Needed: the filling mouth of a drone's spray tank, 500 a year.

- The tank is HDPE with a 3 mm wall. It has a 92 mm hole in a flat face 108 mm across, which is the datum.
- The screw cap has an internal M100 × 2 thread. Its inner floor stops 20 mm above the datum, and its skirt reaches down 14 mm from there. A foam ring, 99 × 90 mm and 3 mm thick, lies in it and is squeezed to 2 mm.
- A lift-out sieve hangs in the mouth: basket 76 mm across, flange 88 mm across and 2 mm thick. The flange must lie centred and clear of the seal.
- A hand or a brush must pass when the sieve is out.
- The joint to the tank must stay tight for life, in farm chemicals and under knocks from filling cans.

A lasting tight joint to HDPE means welding, and welding means the same plastic. The neck is round, so it is spin-welded, and turning makes it without a mould.

A spigot of 91.8 mm centres it in the tank's hole and ends flush with the 3 mm wall inside. The 105 mm flange, 2.5 mm thick, gives the weld its face and stays on the 108 mm flat.

The top stands 18 mm above the tank, which leaves 2 mm under the cap's floor for the squeezed seal. The M100 × 2 thread engages the cap over about 10 mm, five turns. A relief 3 mm wide under the thread lets the tool run out.

The bore is 84 mm, for a hand. At the mouth a recess of 89 mm, 2.5 mm deep, centres the sieve's flange and sinks it 0.5 mm below the sealing face, so the foam presses on the neck alone.

CAD program (build123d, mm):

```python
"""Filler neck."""

from build123d import *

TANK_WALL = 3
FILLER_D, FILLER_BORE, FILLER_HOLE = 100, 84, 92          # M100 x 2
NECK_H = 18
NECK_LEAD = 1.5
NECK_PLAY = 0.2
NECK_FLANGE, NECK_RELIEF = (2.5, 2.5), (1.5, 3)           # beyond or under the thread, and width
SIEVE_SEAT = (89, 2.5)


def outline(corners, inset=0):
    """A polygon from corners (x, y) or (x, y, radius), moved inward by inset."""
    area = sum(a[0] * b[1] - a[1] * b[0] for a, b in zip(corners, [*corners[1:], corners[0]]))
    with BuildSketch() as shape:
        Polygon(*[c[:2] for c in corners][::1 if area > 0 else -1], align=None)
        for x, y, radius in (c for c in corners if len(c) > 2):
            fillet(shape.vertices().sort_by_distance((x, y, 0))[0], radius)
        if inset:
            offset(amount=-inset, kind=Kind.INTERSECTION)
    return shape.sketch


def round_body(corners, inset=0):
    """A solid of revolution about z from corners (r, z) or (r, z, radius), inset from all faces."""
    profile = outline([(c[0] or -2 * inset, *c[1:]) for c in corners], inset)
    with BuildPart() as body:
        with BuildSketch(Plane.XZ):
            add(profile)
            if inset:
                split(bisect_by=Plane.YZ)
        revolve(axis=Axis.Z)
    return body.part


def neck(d, bore, hole, mouth):
    """Spin-welded into a hole of the tank by its flange; mouth leads from the seal's face to the bore."""
    (beyond, t), (under, wide), r, spigot = NECK_FLANGE, NECK_RELIEF, d / 2, (hole - NECK_PLAY) / 2
    return round_body([(bore / 2, -TANK_WALL), (spigot - 0.5, -TANK_WALL), (spigot, 0.5 - TANK_WALL), (spigot, 0), (r + beyond, 0), (r + beyond, t), (r - under, t),
                       (r - under, t + wide), (r, t + wide), (r, NECK_H - NECK_LEAD), (r - NECK_LEAD, NECK_H), *mouth])


seat, deep = SIEVE_SEAT

result = neck(FILLER_D, FILLER_BORE, FILLER_HOLE, [(seat / 2, NECK_H), (seat / 2, NECK_H - deep), (FILLER_BORE / 2, NECK_H - deep)])
```
